The last gear of a micro servo turns the arm and the position sensor together. Heights are in mm from the gear face below it.
- Driving pinion: glass-filled nylon, 8 teeth, module 0.35, 25°, shift +0.25, tip 3.62, axis 6.0 away, heights −0.15 to 4.6. Reduction 26 : 8.
- Sensor shaft: 1.4 across, tip at 4.1, flat 0.3 deep from 1.5 up, facing the pinion at mid-travel. No rotary play, yet it must pull off by hand.
- Case bearing: 5.08 bore, 6.4 outside, heights 4.55 to 6.9.
- Stops: two fixed ribs outside the bearing, undersides at 4.65, in a room 10 across with its ceiling at 5.5. Their stop faces lie 64.2° either side of the pinion's direction. Travel 95° each way.
- Arm: 20-tooth spline, 4.8 over tips, 4.3 at roots, 3 long, from 7.0 up. Its 2 mm thread-forming screw reaches down to 5.7.
- Stall: 0.185 N·m.
- 200,000 a year.

Teeth, bearing neck, stop lug and spline are one acetal moulding, so no joint between them has to carry 0.185 N·m. At the 4.59 mm working pitch radius that torque is 40 N on a 4.4 mm face, an estimated 54 MPa at the root against acetal's 65.

The neck is 5.0 mm. Its 0.08 mm of play allows for swelling when the screw forms its thread in the 1.6 mm pilot.

The lug stands 0.9 mm above the wheel, opposite the pinion, on filled tooth gaps that never mesh. It meets a stop over 1.5 × 0.75 mm; at a mean radius of 4.06 mm, 185 / 4.06 = 46 N gives 40 MPa.

The sensor's bore is round at first, then ramps to a flat with two small ribs. They are 0.03 mm tight on the shaft's flat, which removes the play but lets the gear pull off. The underside is cored round a 3 mm hub to avoid a thick section, and 0.65 mm of material separates the bore from the pilot.

CAD program (FreeCAD, mm):

```python
"""Output gear at mid-travel: X toward the pinion, Z up from the gear's own lower face, which lies 0.1 above the brief's datum.

The constants HEIGHT, TOP_SEAM and those that end in _Z count from the servo's base.
"""

import FreeCAD as App
import Part
from FreeCAD import Vector
from math import acos, cos, degrees, pi, radians, sin, tan

DRAFT = 0.5
HEIGHT = 22.5
TOP_SEAM = 15.8
WALL, INSIDE_R = 0.9, 0.25
END_PLAY = 0.05  # at each thrust face
SLIP_PLAY = 0.02
BOTTOM_PLAY = 0.25
PASS_GAP = 0.1  # between still and moving faces that bear nothing
LEAD_IN = 0.3
SHAFT_CHAMFER = 0.1
BOSS_H = 4.5
SLEEVE_D, SLEEVE_DROP, SLEEVE_RISE = 6.4, 0.95, 0.5  # the output's bearing, below and above the roof: 5 MPa at stall
ROOF_Z = HEIGHT + BOSS_H
CEILING_Z = ROOF_Z - WALL
SLEEVE_Z = CEILING_Z - SLEEVE_DROP
DECK_Z = TOP_SEAM - WALL
PAD_H = 0.2
BACKLASH, ROOT_ROUND = 0.1, 0.4  # in modules: 0.6 degrees at the horn, and 1.9 with all the bearings' play
MODULE, COUNT, ANGLE, SHIFT, TIP_D, ROOT_D = 0.35, 26, 25, -0.1, 9.64, 8.25
FIRST_W, SECOND_W, THIRD_W = 0.7, 1.2, 1.8  # widths of the wheels
WHEEL_GAP, OUTPUT_GAP = 0.35, 0.25  # between wheels that overlap: more than their end play and their rock together
FIRST_Z = TOP_SEAM + PAD_H + END_PLAY
SECOND_Z = FIRST_Z + FIRST_W + WHEEL_GAP
THIRD_Z = SECOND_Z + SECOND_W + WHEEL_GAP
OUTPUT_Z = THIRD_Z + THIRD_W + OUTPUT_GAP
DIMPLE_D, DIMPLE_DEPTH, DIMPLES_R = 0.6, 0.2, 3.4  # three in each wheel's lower face hide the stubs of its gates
DIMPLES = [(DIMPLES_R * cos(radians(angle)), DIMPLES_R * sin(radians(angle))) for angle in (60, 180, 300)]
OUTPUT_W = SLEEVE_Z - END_PLAY - OUTPUT_Z
OUTPUT_HUB_D, NECK_D = 3, 5
RIM_BORE_D, RIM_DEPTH = 5.4, 2.9
KEY_CRUSH, KEY_RIB_D, KEY_RIB_Y = 0.03, 0.25, 0.35  # two ribs press on the shaft's flat, so that it has no play but pulls out by hand
PILOT_D, PILOT_DEPTH = 1.6, 5
LUG_ARC = 3 * 360 / COUNT  # the lug stands on three filled tooth gaps that never mesh
SPLINE_TEETH, SPLINE_D, SPLINE_ROOT_D, SPLINE_L = 20, 4.8, 4.3, 3  # the 20-tooth micro servo spline
HORN_Z = 27.6
POT_SHAFT_D, POT_SHAFT_L, POT_FLAT, POT_FLAT_L = 1.4, 9.8, 0.3, 2.6
KEY_DEPTH = DECK_Z + POT_SHAFT_L + BOTTOM_PLAY - OUTPUT_Z  # the shaft's end stays clear of the bore's floor

ORIGIN, UP = Vector(0, 0, 0), Vector(0, 0, 1)


def polar(radius, angle):
    return Vector(radius * cos(radians(angle)), radius * sin(radians(angle)), 0)


def top_edge(shape):
    return max(shape.Edges, key=lambda e: e.CenterOfMass.z)


def sector(inner, outer, start, end):
    return Part.Face(Part.Wire([
        Part.makeCircle(outer, ORIGIN, UP, start, end),
        Part.makeLine(polar(outer, end), polar(inner, end)),
        Part.makeCircle(inner, ORIGIN, UP, start, end),
        Part.makeLine(polar(inner, start), polar(outer, start)),
    ]))


def toothed():
    """A gear's outline with one tooth on +X: involute flanks and round roots."""
    alpha = radians(ANGLE)
    base_r, tip_r, root_r = MODULE * COUNT / 2 * cos(alpha), TIP_D / 2, ROOT_D / 2
    half_tooth = (pi / 2 + 2 * SHIFT * tan(alpha) - BACKLASH / 2) / COUNT + tan(alpha) - alpha
    foot_r = root_r + ROOT_ROUND * MODULE

    def half_gap(radius):
        pressure = acos(base_r / radius)
        return degrees(pi / COUNT - half_tooth + tan(pressure) - pressure)

    def flank(side):
        curve = Part.BSplineCurve()
        curve.interpolate([polar(r, side * half_gap(r)) for r in radii])
        return curve.toShape()

    radii = [foot_r + (tip_r - foot_r) * (k / 4) ** 1.5 for k in range(5)]
    foot = polar(foot_r, half_gap(foot_r))
    lean = radians(half_gap(foot_r)) + acos(base_r / foot_r)
    sag = (foot.x - root_r) * 4 / 3  # a cubic arch reaches three quarters of the way to its handles
    handle_x, handle_y = foot.x - sag, foot.y - sag * tan(lean)
    root = Part.BezierCurve()
    root.setPoles([
        Vector(foot.x, -foot.y, 0),
        Vector(handle_x, -handle_y, 0),
        Vector(handle_x, handle_y, 0),
        Vector(foot.x, foot.y, 0),
    ])
    gap = [flank(-1), root.toShape(), flank(1)]

    pitch = 360 / COUNT
    edges = []
    for k in range(COUNT):
        middle = (k + 0.5) * pitch
        edges += [edge.rotated(ORIGIN, UP, middle) for edge in gap]
        edges.append(Part.makeCircle(tip_r, ORIGIN, UP, middle + half_gap(tip_r), middle + pitch - half_gap(tip_r)))
    return Part.Face(Part.Wire(edges))


def spline_outline():
    pitch = 360 / SPLINE_TEETH
    tooth = [(SPLINE_ROOT_D, -0.4), (SPLINE_D, -0.1), (SPLINE_D, 0.1), (SPLINE_ROOT_D, 0.4)]
    points = [polar(d / 2, (k + share) * pitch) for k in range(SPLINE_TEETH) for d, share in tooth]
    return Part.Face(Part.makePolygon(points + points[:1]))


def lead_in(d, z, way=1, size=LEAD_IN, at=(0, 0)):
    """The cone that chamfers the mouth of a bore at height z; the bore runs toward way."""
    return Part.makeCone(d / 2 + size, d / 2, size, Vector(*at, z), Vector(0, 0, way))


def chamfered_end(outline, d, z, length):
    """Teeth from height z up, their upper ends chamfered so that they find their mates."""
    blank = Part.makeCylinder(d / 2 + SHAFT_CHAMFER, length, Vector(0, 0, z))
    blank = blank.makeChamfer(LEAD_IN + SHAFT_CHAMFER, [top_edge(blank)])
    return blank.common(outline.translated(Vector(0, 0, z)).extrude(Vector(0, 0, length)))


def keyed_bore(key, d, round_l, depth):
    """A bore that starts round behind a lead-in, and rises by a ramp to its keyed section."""
    low, high = Vector(d, -d, round_l - d), Vector(-d / 2, -d, round_l + 2 * d)
    ramp = Part.Face(Part.makePolygon([low, Vector(d, -d, high.z), high, low])).extrude(Vector(0, 2 * d, 0))
    bore = Part.makeCylinder(d / 2, depth).cut(key.common(ramp))
    return bore.fuse(lead_in(d, 0))


def gate_dimples():
    return [lead_in(DIMPLE_D, 0, size=DIMPLE_DEPTH, at=at) for at in DIMPLES]


neck_top, spline_top = ROOF_Z + SLEEVE_RISE - OUTPUT_Z, HORN_Z + SPLINE_L - OUTPUT_Z
bore_d = POT_SHAFT_D + SLIP_PLAY

wheel = toothed().extrude(Vector(0, 0, OUTPUT_W))
# Stop lug. On the lower face, as in other servos, it could reach only 0.35 over a stop; here it bears on 1.5 x 0.75
lug = sector(SLEEVE_D / 2 + PASS_GAP, TIP_D / 2, 180 - LUG_ARC / 2, 180 + LUG_ARC / 2)
lug = lug.extrude(Vector(0, 0, CEILING_Z - PASS_GAP - OUTPUT_Z))
neck = Part.makeCylinder(NECK_D / 2, neck_top)
neck = neck.makeChamfer(SHAFT_CHAMFER / 2, [top_edge(neck)])
spline = chamfered_end(spline_outline(), SPLINE_D, neck_top, spline_top - neck_top)
gear = wheel.fuse([lug, neck, spline]).removeSplitter()

# Cored underside round the hub
core = Part.makeCone(RIM_BORE_D / 2, RIM_BORE_D / 2 - RIM_DEPTH * tan(radians(2 * DRAFT)), RIM_DEPTH)
core = core.cut(Part.makeCylinder(OUTPUT_HUB_D / 2, RIM_DEPTH))
core = core.makeFillet(INSIDE_R, [e for e in core.Edges if e.CenterOfMass.z > RIM_DEPTH - END_PLAY])
gear = gear.cut(core)
gear = gear.cut(gate_dimples())

# Bore for the potentiometer shaft: round where the shaft bends most, then keyed by two crush ribs on the flat
flat_x = bore_d / 2 - (POT_FLAT - SLIP_PLAY)
rib_x = POT_SHAFT_D / 2 - POT_FLAT - KEY_CRUSH + KEY_RIB_D / 2
key = Part.makeBox(bore_d, 2 * bore_d, KEY_DEPTH, Vector(flat_x, -bore_d, 0))
key = key.fuse([Part.makeCylinder(KEY_RIB_D / 2, KEY_DEPTH, Vector(rib_x, side * KEY_RIB_Y, 0)) for side in (1, -1)])
key = key.removeSplitter()
gear = gear.cut(keyed_bore(key, bore_d, KEY_DEPTH - POT_FLAT_L, KEY_DEPTH))

# Pilot hole of the horn screw
gear = gear.cut(Part.makeCylinder(PILOT_D / 2, PILOT_DEPTH, Vector(0, 0, spline_top - PILOT_DEPTH)))
gear = gear.cut(lead_in(PILOT_D, spline_top, -1))

result = gear
Part.show(result)
```
